- Four of these hold the upper deck of a service robot above its main deck.
- Datum: the main deck's top face. The upper deck's underside lies 435 mm above it.
- Post centres: 95 mm to each side and 95 mm before and behind the middle. Both decks have 6.6 mm holes there; the lower is 4 mm thick, the upper 6.
- The front pair also carries a 2 mm sensor shelf by one M4 screw each, level and fore-and-aft, 324 mm above the datum.
- A battery 164 mm wide slides out between the rear pair, on the centre line.
- Load on each: up to 250 N along its length, and a quarter of a 70 N level push.
- 4,000 a year, all alike if possible.

Sway matters here, not strength. Each post takes 17.5 N sideways and is held at both ends. A 15 mm square aluminium bar has a second moment of 4,219 mm⁴, so it gives 17.5 × 435³ / (12 × 69,000 × 4,219) = 0.4 mm, at about 7 MPa. A 10 mm bar would give five times as much and leave only 2 mm of wall round an M6 thread.

At 15 mm the battery still passes with 5.5 mm on each side. Square bar also gives the shelf a flat face to lie on.

The bar is sawn to 435 mm, then drilled and tapped in a jig. Each end has an M6 thread 15 mm deep, which takes a 16 mm screw through either deck. An M4 thread runs right across at 324 mm. Only the front pair uses it, but with it in all four there is one part to make and none to mix up.

CAD program (build123d, mm):

```python
"""High post."""

import math
from build123d import *

CUT = Mode.SUBTRACT
PITCH = {2: 0.4, 3: 0.5, 4: 0.7, 5: 0.8, 6: 1.0, 12: 1.0}
POST = 15
DECK_Z = 196
TOP_Z = 637
TOP_T = 6
SHELF_HOLE_Z = 520
FRONT = Rot(90, 0, 0)  # x across, y up, z toward the viewer
FLIP = Rot(180, 0, 0)


def outline(corners, z=0, grow=0):
    """A closed wire through corners (x, y) or (x, y, radius), moved outward by grow."""
    points = [Vector(c[0], c[1], z) for c in corners]
    hand = math.copysign(1, sum(a.cross(b).Z for a, b in zip(points, points[1:] + points[:1])))
    stations = []
    for k, p in enumerate(points):
        a, b = (p - points[k - 1]).normalized(), (points[(k + 1) % len(points)] - p).normalized()
        turn = math.atan2(a.cross(b).Z, a.dot(b))
        p = p + Vector(a.Y + b.Y, -a.X - b.X) * (hand * grow / (1 + a.dot(b)))
        r = corners[k][2] + grow * hand * math.copysign(1, turn) if len(corners[k]) > 2 and corners[k][2] else 0
        reach = r * math.tan(abs(turn) / 2)
        stations.append((p - a * reach, p + (b - a).normalized() * r * (1 / math.cos(turn / 2) - 1), p + b * reach) if r else (p, p, p))
    edges = []
    for (start, middle, end), following in zip(stations, stations[1:] + stations[:1]):
        if (end - start).length > 1e-6:
            edges.append(Edge.make_three_point_arc(start, middle, end))
        if (following[0] - end).length > 1e-6:
            edges.append(Edge.make_line(end, following[0]))
    return Wire(edges)


def peg(d, z0, z1, x=0, y=0, draft=0):
    """A round of diameter d at z0; it widens toward z1 by the draft angle."""
    plane, h = Plane((x, y, z0), x_dir=(1, 0, 0), z_dir=(0, 0, z1 - z0)), abs(z1 - z0)
    return Solid.make_cone(d / 2, d / 2 + h * math.tan(math.radians(draft)), h, plane) if draft else Solid.make_cylinder(d / 2, h, plane)


def radial(corners):
    """The half section (radius, z) of a round piece."""
    return Plane.XZ * Face(outline(corners))


def spun(corners):
    return Solid.revolve(radial(corners), 360, Axis.Z)


def blind_tap(m, depth):
    """A tapped hole from z = 0 downward, with its deeper tap drill and point."""
    core, floor = (m - PITCH[m]) / 2, -depth - 3 * PITCH[m]
    return spun([(0, 0), (m / 2, 0), (m / 2, -depth), (core, -depth), (core, floor), (0, floor - core * math.tan(math.radians(31)))])


HIGH_POST_L = TOP_Z - TOP_T - DECK_Z
length = HIGH_POST_L
cross = SHELF_HOLE_Z - DECK_Z
side = POST
m = 6

with BuildPart() as p:
    with BuildSketch():
        Rectangle(side, side)
    extrude(amount=length)
    add([Pos(0, 0, length) * blind_tap(m, 2.5 * m), FLIP * blind_tap(m, 2.5 * m)], mode=CUT)
    if cross:
        add(Pos(0, 0, cross) * FRONT * peg(4, -POST, POST), mode=CUT)

result = p.part
```
